We need the rear half of a robot's head shell. The head tilts 15 degrees each way about a cross axis at y 0, z 955 (z from the floor, y to the rear, x 0 in the middle).

- It meets the face shell at y 0. Half widths there: 69 at z 885, 85 at 905, 96 at 940, 101 at 985, 100 at 1015, 91 at 1040, 74 at 1060, 52 at 1073, closing at 1080.
- Two M4 standoffs end at y 23, x ±60, z 1012.
- Round ears, 98 across, sit flat at x ±89, z 972, astride the joint; each has two tapping screws, 2.9 mm, of which this half takes the one at y 30 and the face shell the one at y -30.
- A neck 36 across, centred on x 0, y 0, comes up through the bottom and does not tilt.
- Below z 900 stay within 108 mm of the tilt axis's middle.

It takes a 40 N push, is wiped daily, and comes off for service. 30 a year.

The head is a closed, double-curved form at 30 a year, so the shell is printed in resin, sanded and painted, with a 2.2 mm wall. Its rear bulges to y 101 at the widest level and draws in towards the bottom, where it stays inside the 108 mm sphere as it tilts.

Two 12 mm posts run from the standoffs' ends to the back wall. Wells of 8.4 mm let the screws go in from behind, onto 4 mm floors, so once the ears are off, the skull comes away and the face stays in place.

Each ear gets half of a flat round seat, 98.8 mm across, with a pad for its screw.

The neck sets the bottom slot. At 83 mm below the axis, 15 degrees shifts the opening by 22 mm, and the neck's half width adds 19. The slot reaches 46 mm back, leaving about 5, and is 43 wide. The front edge stops 0.15 mm behind the joint plane, so paint doesn't hold the halves apart.

The part in CadQuery (millimetres):

```python
"""Skull."""

import math
import cadquery as cq

SIDES = (1, -1)  # the robot's left (+x), then its right
COVER_WALL = 2.2  # of the printed covers
HEAD = [(872, 30, -32, 30, 2), (875, 50, -52, 48, 2.1), (885, 69, -71, 66, 2.2), (905, 85, -87, 82, 2.3), (940, 96, -99, 95, 2.4), (985, 101, -104, 101, 2.4), (1015, 100, -100, 99, 2.35),
        (1040, 91, -89, 90, 2.25), (1060, 74, -72, 74, 2.1), (1073, 52, -50, 52, 2), (1079, 27, -26, 27, 2), (1080.5, 10, -10, 10, 2)]
EAR_Z = 972
EAR_R = 49
EAR_SEAT = 89
EAR_SCREWS = 60
CLEAR = {2: 2.2, 2.5: 2.9, 3: 3.4, 4: 4.5, 5: 5.5, 6: 6.6}  # clearance holes
PILOT = 2.3
BOSS = 9
HEAD_PLATE_Y = -37
SKULL_SCREWS = [(-60, 1012), (60, 1012)]
SKULL_POST = 60
NECK_SLOT = (92, 43)


def blend(rows, at):
    """The row at that height, on curves that pass through the given rows and never overshoot them."""
    steps = [b[0] - a[0] for a, b in zip(rows, rows[1:])]
    rates = [[(v - u) / h for u, v in zip(a, b)] for a, b, h in zip(rows, rows[1:], steps)]
    slopes = [rates[0], *([2 * p * q / (p + q) if p * q > 0 else 0 for p, q in zip(a, b)] for a, b in zip(rates, rates[1:])), rates[-1]]
    k = min(max(sum(r[0] <= at for r in rows) - 1, 0), len(steps) - 1)
    t, h = (at - rows[k][0]) / steps[k], steps[k]
    return [(1 + 2 * t) * (1 - t) ** 2 * a + t * (1 - t) ** 2 * h * p + t * t * (3 - 2 * t) * b + t * t * (t - 1) * h * q for a, b, p, q in zip(rows[k], rows[k + 1], slopes[k], slopes[k + 1])]


def oval(half, deep, full, turn):
    """The point of a section that lies at that turn from its side. full: 2 is an ellipse, 5 nearly square."""
    c, s = math.cos(turn), math.sin(turn)
    r = (abs(c) ** full + abs(s) ** full) ** (-1 / full)
    return half * r * c, deep * r * s


def sculpt(rows, wall=0.0, count=30):
    """A smooth solid along z through rows (z, half width, front y, rear y, fullness); with a wall, the room inside it."""
    runs = [0]
    for a, b in zip(rows, rows[1:]):
        runs.append(runs[-1] + math.dist(a[:4], b[:4]))
    along = [(s, *r) for s, r in zip(runs, rows)]

    def row(s):
        return blend(along, s)[1:]

    def inner(s):  # the row moved in by the wall, square to the flank
        r, a, b = row(s), row(max(s - 0.5, 0)), row(min(s + 0.5, runs[-1]))
        rise, flare = b[0] - a[0], b[1] - a[1]
        size = math.hypot(rise, flare)
        side, lift = wall * rise / size, wall * flare / size
        return [r[0] + lift, r[1] - side, *(r[i] + way * (wall * math.hypot(rise, b[i] - a[i]) + way * lift * (b[i] - a[i])) / rise for i, way in ((2, 1), (3, -1))), r[4]]

    wires = []
    for k in range(count):
        z, half, front, rear, full = (inner if wall else row)(runs[-1] * k / (count - 1))
        points = [oval(half, (rear - front) / 2, full, 2 * math.pi * (i + 3.5) / 32) for i in range(32)]
        edge = cq.Edge.makeSpline([cq.Vector(x, y + (front + rear) / 2, z) for x, y in points], periodic=True, parameters=list(range(33)))
        wires.append(cq.Wire.assembleEdges([edge]))
    return cq.Workplane(obj=cq.Solid.makeLoft(wires))


def facing(x=0.0, y=0.0, z=0.0, way=1):
    """A plane through that point that looks to the front (way 1) or to the rear (way -1), its y up."""
    return cq.Plane((x, y, z), (way, 0, 0), (0, -way, 0))


def rod(plane, d, low, high):
    """A cylinder along a plane's z."""
    return cq.Workplane(plane).workplane(offset=low).circle(d / 2).extrude(high - low)


def ear_place(side, y=0.0):
    return cq.Plane((side * EAR_SEAT, y, EAR_Z), (0, side, 0), (side, 0, 0))


def head_half(side, kept):
    """The front (-1) or rear (1) half of the head, hollow but for what is kept, with the seats for the ears and the slot for the neck."""
    ears = [ear_place(hand) for hand in SIDES]
    screws = [ear_place(hand, side * EAR_SCREWS / 2) for hand in SIDES]

    room = sculpt(HEAD, COVER_WALL)
    for at in ears:
        room = room.cut(rod(at, 2 * (EAR_R + 0.4 + COVER_WALL), -COVER_WALL, 20))
    for at in screws:
        room = room.cut(rod(at, BOSS, -7.5, 0))
    for post in kept:
        room = room.cut(post)

    block = cq.Workplane("XY").box(240, 120, 240, centered=False).translate((-120, 0.15 if side > 0 else -120.15, 860))
    half = sculpt(HEAD).intersect(block).cut(room)
    for at in ears:
        half = half.cut(rod(at, 2 * (EAR_R + 0.4), 0, 20))
    for at in screws:
        half = half.cut(rod(at, PILOT, -8, 0))
    neck = cq.Workplane("XY").workplane(offset=HEAD[0][0] - 1).slot2D(*NECK_SLOT, 90).extrude(14)
    return half.cut(neck)


posts = [facing(x, HEAD_PLATE_Y + SKULL_POST, z, -1) for x, z in SKULL_SCREWS]
skull = head_half(1, [rod(at, 12, 0, 80) for at in posts])
for at in posts:
    skull = skull.copyWorkplane(cq.Workplane(at).workplane(offset=80)).pushPoints([(0, 0)]).cboreHole(CLEAR[4], 8.4, 76, 81)

result = skull
```
